In a printer's gas filter box, two cassettes stand end to end in the flow. Gas must not creep round them along the box's back wall, against which they are pushed when fitted. This seal closes that path.

- The back wall is flat and 217 mm wide between the side walls.
- The fitted cassettes stand 2 mm off it. They are 213 mm wide, and 70 and 40 mm long in the direction of flow.
- The seal must grip both cassettes where they meet. That joint can shift a little with the cassettes' tolerances.
- Seals on the two side walls begin 3 mm above the back wall and must meet this one without a gap.
- Pressure difference: at most 5 mbar.
- Nitrogen at about 55 °C, with fine nylon dust.
- Users change the cassettes by hand, without tools, and the seal stays in the box.
- Make 1,500 a year.

A plain strip of soft silicone sponge, 217 × 30 × 3 mm, is enough here. It is die-cut from sheet and bonded to the back wall, so it stays put when the cassettes come out.

- **Thickness:** 3 mm in a 2 mm gap is squeezed by a third. At about 12 kPa the sponge presses over twenty times harder than the 0.5 kPa of gas that tries to pass. Its free top also lies where the side walls' seals begin, so the corners close.
- **Width:** 30 mm, centred on the joint, puts 15 mm under each cassette. If the joint shifts by a few millimetres, both are still sealed.
- **Length:** the full 217 mm from wall to wall, because any gap at the ends would be a way past the filters.
- **Force:** 0.012 N/mm² × 30 × 213 mm = 77 N, which the box's cover holds. The cassettes come down square on the strip, so they don't drag it off.

CAD program (FreeCAD, mm):

```python
"""Filter floor seal."""

import FreeCAD as App
import Part
from FreeCAD import Vector

PANEL_T = 1.5
GASKET_T = 3
FILTER_Z = (110, 330)
FILTER_SEAL_W = 30

width = FILTER_Z[1] - FILTER_Z[0] - 2 * PANEL_T
height = FILTER_SEAL_W
thickness = GASKET_T

mat = Part.makeBox(width, height, thickness, Vector(-width / 2, -height / 2, 0))

result = mat
Part.show(result)
```
